Behind each of the two nylon racks that hold firework tubes on an aircraft, something must stop hot gas from reaching the plastic cover and the frame, and 200 such parts are needed a year. Seen from the rack's centre with y up its face, four funnels with 7 mm throats end against this part at (±24.5, ±20.5). From each throat a duct 6.6 mm wide, which this part closes, leads to the rim's outer edge: sideways from the upper two, downward from the lower two. The part lies clamped between the rack's flat rim, 88 mm wide from y = -41 upward, and the cover behind, below a shelf that starts at y = 29. Two 7 mm spigots pass it at (0, ±10), 2.2 mm screws pass at (±30, 0), and it works outdoors, where every gram counts.

Any hole behind a funnel or a duct would let gas through, so the sheet stays whole there. Its only openings are two of 7.6 mm for the spigots and two of 2.5 mm for the screws, all of them away from the throats and ducts.

Aluminium spreads heat well, but in a burst of one second only about √(4 × 69 mm²/s × 1 s) = 17 mm from a throat, so the spot behind the throat gets much hotter than the rest. At 0.61 mm the piece weighs 88 × 69.7 × 0.61 mm³ × 2.7 g/cm³ = 10 g, where steel of the same gauge would weigh 29 g. Steel would stand more heat, so an effect that burns out in its tube is a case to test.

The outline fills the rim and stops 0.3 mm short of the shelf. Clamped along its edges, the thin sheet needs no folds. It is laser-cut, deburred and anodised.

The model, in CadQuery:

```python
"""Heat shield."""

import cadquery as cq

TAPPING_CLEAR = 2.5
PLAY = 0.3
THIN_T = 0.61
RIB_W = 88
RIB_Y0 = -41
SHELF_Y0 = 29
RACK_SCREW_Y = 10
RACK_SPIGOT_D = 7
COVER_Y1 = SHELF_Y0 - 0.3
COVER_SCREW_X = 30
RACK_HOLES = [(0, -RACK_SCREW_Y), (0, RACK_SCREW_Y)]
COVER_HOLES = [(-COVER_SCREW_X, 0), (COVER_SCREW_X, 0)]

shield = (
    cq.Workplane("XY")
    .center(0, (RIB_Y0 + COVER_Y1) / 2)
    .rect(RIB_W, COVER_Y1 - RIB_Y0)
    .extrude(THIN_T)
    .edges("|Z")
    .fillet(3)
)

rack_holes = (
    cq.Workplane("XY")
    .pushPoints(RACK_HOLES)
    .circle(RACK_SPIGOT_D / 2 + PLAY)
    .extrude(THIN_T)
)
cover_holes = (
    cq.Workplane("XY")
    .pushPoints(COVER_HOLES)
    .circle(TAPPING_CLEAR / 2)
    .extrude(THIN_T)
)

result = shield.cut(rack_holes).cut(cover_holes)
```
